- Carries heat evenly between a Peltier module and a film pouch that is cycled about 30 times between 60 and 95 °C. The area to be heated is a circle of 20.5 mm at one of the instrument's two spreaders, and a blister 11 mm wide and 21 mm high at the other.
- Datum: the centre of the face on the film; z away from the film, y down (mm).
- A plastic bezel surrounds the part: an opening 23.2 square up to z 2.5, then 25.2 square.
- The module, 25 × 25, bears at z 4.7 with about 1 MPa. It draws 24 W, which count as heat into the part, and a rise of 35 K should take at most 15 s before losses.
- A thermistor probe, 1 mm in diameter, comes up from below at x 9.
- A thermal cut-out, 5.4 × 10 × 2.4, must feel the part's temperature. Room for it is a channel at x −9, 8.4 wide, open down to y 30. Above z 2.5 the bezel's wall is open toward it, 12.8 wide about the same x.
- Reaches 100 °C at most; the film side is wiped with water, ethanol and dilute bleach.
- Two per instrument, 2,000 a year.

The plate must even out the heat, yet store little of it. At 24 W, 35 K in 15 s allows 24 × 15 / 35 = 10.3 J/K. Copper conducts best among the affordable metals, and this shape weighs 25.6 g: 25.6 × 0.385 = 9.9 J/K, or about 14 s.

- **Film face:** 23 mm square, which covers the 20.5 mm circle or the 21 mm blister, and leaves 0.1 mm all round in the bezel.
- **Back:** 25 mm square, to match the module. The 1 mm shoulder rests on the bezel, so the clamping force can't push the part into the film.
- **Thickness:** 4.7 mm in all, 2.5 mm of it in the bezel's opening.
- **Tongue:** 7 × 11 mm, at the lower edge. The module covers the whole back, so the cut-out needs metal beside it. A 3.3 mm radius at the root suits the cutter.
- **Probe hole:** 1.1 mm in diameter and 6 mm deep, midway through the 2.2 mm back.

It is milled on both faces, drilled, and nickel-plated against the wiping liquids.

The model, in FreeCAD:

```python
"""Spreader."""

import FreeCAD as App
import Part
from FreeCAD import Vector

HEATER_Y = 241
FILM_Y = 233
BEZEL = (30, 2.5)
SPREADER_NOSE = 23
PELTIER = (25, 3.5)
PAD_T = 0.4
PAD_SQUEEZE = 0.1
SINK_Y = HEATER_Y + 0.5  # the heat sink's face, along the instrument's y, which is z here; it stands 0.5 clear of the plate that holds the bezel, so its screws, locked at 0.2 N m, clamp only the Peltier modules, with 1 MPa
LEADS_X, SPREADER_T = 9, SINK_Y - FILM_Y - PELTIER[1] - PAD_T + PAD_SQUEEZE
PROBE, PROBE_DEPTH = (LEADS_X, (BEZEL[1] + SPREADER_T) / 2), 6
TONGUE = (7, 11)


def upright_edges(shape):
    return [e for e in shape.Edges if e.BoundBox.ZLength > 1]


def spreader_plate(z, height):
    half, (width, length) = PELTIER[0] / 2, TONGUE
    root = Vector(width - half, half, z)
    points = [
        Vector(-half, -half, z),
        Vector(half, -half, z),
        Vector(half, half, z),
        root,
        Vector(root.x, half + length, z),
        Vector(-half, half + length, z),
    ]
    plate = Part.Face(Part.makePolygon(points + points[:1])).extrude(Vector(0, 0, height))
    middle = root + Vector(0, 0, height / 2)
    return plate.makeFillet(3.3, [e for e in upright_edges(plate) if e.CenterOfMass.distanceToPoint(middle) < 0.01])


nose = Part.makeBox(SPREADER_NOSE, SPREADER_NOSE, BEZEL[1], Vector(-SPREADER_NOSE / 2, -SPREADER_NOSE / 2, 0))
nose = nose.makeFillet(2, upright_edges(nose))
plate = spreader_plate(BEZEL[1], SPREADER_T - BEZEL[1])
probe = Part.makeCylinder(1.1 / 2, PROBE_DEPTH, Vector(PROBE[0], PELTIER[0] / 2, PROBE[1]), Vector(0, -1, 0))

result = nose.fuse(plate).removeSplitter().cut(probe)
Part.show(result)
```
